The last gear of a micro servo carries the control horn and turns the position sensor. Heights in mm are from the gear's lower face.

- Driving pinion: 10 teeth, module 0.25, 25 degrees, shift 0.45, addendum 0.85 modules; centre distance 4.25, up to height 2.55. Reduction 2.3 to 1.
- Sensor shaft from below: 1.2 diameter, tip at 2.55, with a flat leaving 0.9 over the top 1.3. No lost motion allowed.
- Bearing bore: 4.07, from 3.25 to 4.3.
- Below: the third gear turns loose on the sensor shaft; its top, at -0.05, is what this gear rests on. The driving pinion's own wheel reaches up to -0.1.
- Housing: radius 3.35, ceiling 3.25. Two lugs hang down to 2.55, outside radius 2.16; their stop faces lie 0.9 from the axis, on the pinion's side, and face away from the pinion. Travel must end at ±90 degrees.
- Horn socket: 20 serrations, 3.76 across, 2 deep, starting above 5.3. A 1.5 screw enters 3.2.
- Stall torque 0.039 N m.
- Yearly need: 300,000.

Teeth, journal, spline and stop all share one axis, so I mould them as one piece. A 2.3 reduction gives 23 teeth. The tooth force is 0.039 N m / 2.875 mm = 13.6 N; on a 2.5 face the root sees about 55 MPa, which acetal carries with its yield of 65 to 70 MPa.

The journal is 4.0, with 0.07 of play. Above it the spline is 3.8 across, so the 3.76 socket grips it by 0.04. Around the 1.2 screw pilot, torsion at the spline's root is only about 5 MPa.

The sensor's bore is blind. Its upper part has the flat, with two crush ribs 0.04 high that take up the play; below, it fits the full round of the shaft.

The nub is 1.8 wide and points away from the pinion, over teeth that never mesh. Its half width of 0.9 meets the lug faces at exactly 90 degrees each side.

The part in build123d (millimetres):

```python
"""Output gear, built up from its lower face at z = 0.

OUTPUT_Z and the heights named TOP or UNDER count from the servo's bottom; take off OUTPUT_Z to get heights on the gear.
"""

from collections import namedtuple
from math import acos, cos, pi, radians, sin, tan
from build123d import *

TOWER_D, TOWER_UNDER = 8.5, 21.1
FIT = 0.05  # half of it sets the nub back from the tooth tips
LEAD_IN = 0.1
END_PLAY = 0.05
Teeth = namedtuple("Teeth", "module count pressure_angle shift addendum")
BACKLASH, FLANK_RUNOUT = 0.1, 0.05  # in modules; below the mate's tip the flank runs out into a full round root
ROOT_ROUND = 0.32  # its depth, as a share of the gap's width
STAGES = [  # pinion and wheel, from the motor on
    (Teeth(0.15, 11, 20, 0.5, 0.95), Teeth(0.15, 35, 20, -0.5, 1.15)),
    (Teeth(0.15, 11, 20, 0.45, 0.95), Teeth(0.15, 44, 20, -0.28, 1.1)),
    (Teeth(0.2, 11, 25, 0.3, 0.95), Teeth(0.2, 31, 25, -0.1, 1.05)),
    (Teeth(0.2, 11, 25, 0.7, 0.8), Teeth(0.2, 30, 25, 0.1, 1.15)),
    (Teeth(0.25, 10, 25, 0.45, 0.85), Teeth(0.25, 23, 25, 0.08, 1.1)),
]
GATE_R = 1.75
Well = namedtuple("Well", "r d floor_d depth")
SHALLOW_WELL = Well(GATE_R, 1, 0.8, 0.1)
OUTPUT_Z, OUTPUT_FACE = 17.85, 2.5
JOURNAL_D = 4
JOURNAL_TOP = 23
SPLINE_D, SPLINE_TOP, SPLINE_CHAMFER = 3.8, 25.2, 0.3
SPLINE_TEETH, SPLINE_DEPTH = 20, 0.15
HORN_PILOT, HORN_PILOT_DEPTH = 1.2, 3.7
CRUSH_H, CRUSH_R, CRUSH_PITCH = 0.04, 0.1, 0.6  # ribs on the flat of its bore
NUB_W = 1.8
POT_SHAFT_D, POT_SHAFT_TOP, POT_FLAT, POT_FLAT_L = 1.2, 20.4, 0.9, 1.3  # the flat is at the tip, so the full round carries the output gear
BOTTOM = (Align.CENTER, Align.CENTER, Align.MIN)
TOP = (Align.CENTER, Align.CENTER, Align.MAX)


def polar(r, angle):
    return r * cos(angle), r * sin(angle)


def tip_radius(teeth):
    return teeth.module * (teeth.count / 2 + teeth.shift + teeth.addendum)


def gear_outline(teeth, mate, turn=0):
    """Involute spur teeth; one points along +X, then all are turned by so many degrees."""
    alpha = radians(teeth.pressure_angle)
    pitch = teeth.module * teeth.count / 2
    base, tip, foot = pitch * cos(alpha), tip_radius(teeth), pitch + teeth.module * (teeth.shift - mate.addendum - FLANK_RUNOUT)
    involute = lambda a: tan(a) - a
    half_pitch = (pi / 2 + 2 * teeth.shift * tan(alpha) - BACKLASH / 2) / teeth.count
    half = lambda r: half_pitch + involute(alpha) - involute(acos(min(base / r, 1)))
    start = foot if base - foot < 0.1 * teeth.module else base
    radii = [start + (tip - start) * k / 4 for k in range(5)]
    step = 2 * pi / teeth.count
    root = foot * (1 - ROOT_ROUND * (step - 2 * half(foot)))
    with BuildLine() as tooth:
        for side in (-1, 1):
            Spline([polar(r, side * half(r)) for r in radii])
            if start > foot:
                Line(polar(foot, side * half(foot)), polar(start, side * half(start)))
        ThreePointArc(polar(tip, -half(tip)), (tip, 0), polar(tip, half(tip)))
        ThreePointArc(polar(foot, half(foot)), polar(root, step / 2), polar(foot, step - half(foot)))
    with BuildSketch() as outline:
        make_face([place * edge for place in PolarLocations(0, teeth.count, turn) for edge in tooth.edges()])
    return outline.sketch


def facing(teeth, direction, gap=False):
    """The turn that sets a tooth, or a gap, toward the mating gear."""
    return direction + gap * 180 / teeth.count


def spline_outline(d):
    """The serration of the output and of the horns, which are a push fit on it."""
    with BuildSketch() as outline:
        outer, inner = d / 2, d / 2 - SPLINE_DEPTH
        corners = [(outer, -0.12), (outer, 0.12), (inner, 0.38), (inner, 0.62)]
        Polygon(*[polar(r, (k + part) * 2 * pi / SPLINE_TEETH) for k in range(SPLINE_TEETH) for r, part in corners], align=None)
    return outline.sketch


def flatted_shaft():
    with BuildSketch() as outline:
        Circle(POT_SHAFT_D / 2)
        with Locations((POT_FLAT - POT_SHAFT_D / 2, 0)):
            Rectangle(POT_SHAFT_D, 2 * POT_SHAFT_D, align=(Align.MIN, Align.CENTER), mode=Mode.SUBTRACT)
    return outline.sketch


def lead_in(x, y, z, d, down=False, size=LEAD_IN):
    """The chamfer at the mouth of a hole that runs up from z, or down."""
    with BuildPart(mode=Mode.PRIVATE) as cone:
        with Locations(Location((x, y, z), (180 * down, 0, 0))):
            Cone(d / 2 + size, d / 2 - size, 2 * size, align=BOTTOM)
    return cone.part


def gate_well(size):
    with BuildPart(mode=Mode.PRIVATE) as well:
        with Locations((size.r, 0, 0)):
            Cone(size.d / 2, size.floor_d / 2, size.depth, align=BOTTOM)
    return well.part


driver, wheel = STAGES[4]
height = SPLINE_TOP - OUTPUT_Z
with BuildPart() as spline:
    extrude(spline_outline(SPLINE_D), amount=height, dir=(0, 0, 1))
    with Locations((0, 0, height)):
        Cone(SPLINE_D / 2 - SPLINE_CHAMFER + height, SPLINE_D / 2 - SPLINE_CHAMFER, height, align=TOP, mode=Mode.INTERSECT)
with BuildPart() as gear:
    extrude(gear_outline(wheel, driver, facing(wheel, 180, gap=True)), amount=OUTPUT_FACE, dir=(0, 0, 1))
    # Stop nub, standing on teeth that never come into mesh
    with BuildSketch():
        Circle(tip_radius(wheel) - FIT / 2)
        Rectangle(TOWER_D, NUB_W, align=(Align.MIN, Align.CENTER), mode=Mode.INTERSECT)
    extrude(amount=TOWER_UNDER - END_PLAY - OUTPUT_Z)
    Cylinder(JOURNAL_D / 2, JOURNAL_TOP - OUTPUT_Z, align=BOTTOM)
    add(spline.part)
    with Locations((0, 0, height)):
        CounterSinkHole(HORN_PILOT / 2, HORN_PILOT / 2 + LEAD_IN, HORN_PILOT_DEPTH, 90)
    # Keyed bore for the potentiometer shaft, with two crush ribs that take up its play
    with BuildSketch():
        add(flatted_shaft())
        with Locations((POT_FLAT - POT_SHAFT_D / 2 + CRUSH_R - CRUSH_H, 0)), GridLocations(0, CRUSH_PITCH, 1, 2):
            Circle(CRUSH_R, mode=Mode.SUBTRACT)
    extrude(amount=POT_SHAFT_TOP + 4 * END_PLAY - OUTPUT_Z, mode=Mode.SUBTRACT)
    # Round seat below the key, which ends clear of the shaft's shoulder
    seat = POT_SHAFT_TOP - POT_FLAT_L + 3 * END_PLAY - OUTPUT_Z
    Cylinder(POT_SHAFT_D / 2, seat, align=BOTTOM, mode=Mode.SUBTRACT)
    add([lead_in(0, 0, 0, POT_SHAFT_D), lead_in(0, 0, seat, POT_SHAFT_D - 4 * LEAD_IN, size=2 * LEAD_IN), gate_well(SHALLOW_WELL)], mode=Mode.SUBTRACT)

result = gear.part
```
